Pallets are pushed by hand truck against a 160 x 160 mm steel stop plate beside a robot station, and this part holds that plate out from the station's steel frame. With the axis of the sensor in the plate's centre as datum, the frame offers a vertical flat face from 4 to 84 mm above the axis, parallel to the plate's back and 198 mm behind it; the sensor's 28 mm lock nut and its cable occupy the space round the axis. A truck may push with 500 N anywhere on the plate, down to its lower edge, in a hall with occasional splashes, and 600 parts are needed yearly.

The push can land off centre in two directions, so a closed section suits better than a flat bar or an angle. I take 40 x 40 x 3 mm box tube in S235, sawn square to 198 mm and welded all round at both ends, which also shuts water out of the inside.

With its centre 42 mm above the sensor, the tube spans 22 to 62 mm. It sits wholly on the frame's flat and leaves 8 mm over the lock nut.

The worst push is at a lower corner of the plate, 122 mm below the tube's axis and 80 mm to the side. That gives 61 and 40 Nm of bending. With a section modulus of about 4,800 mm³, the stress is some 20 MPa, so a harder knock than the 500 N is also survived. The tube has no holes or other features.

CAD program (CadQuery, mm):

```python
"""Sensor arm. The origin is in the middle of the tube, 42 mm above the sensor's axis, and z runs along the tube."""

import cadquery as cq

THICK_PLATE = 12
STOP_Y = 530
STOP_ARM = 40
HALF_WIDTH = 320


def box_tube(width, height, wall, radius, length):
    outer = cq.Workplane("XY").box(width, height, length).edges("|Z").fillet(radius)
    inner = (
        cq.Workplane("XY")
        .box(width - 2 * wall, height - 2 * wall, length)
        .edges("|Z")
        .fillet(radius - wall)
    )
    return outer.cut(inner)


result = box_tube(STOP_ARM, STOP_ARM, 3, 5, STOP_Y - THICK_PLATE - HALF_WIDTH)
```
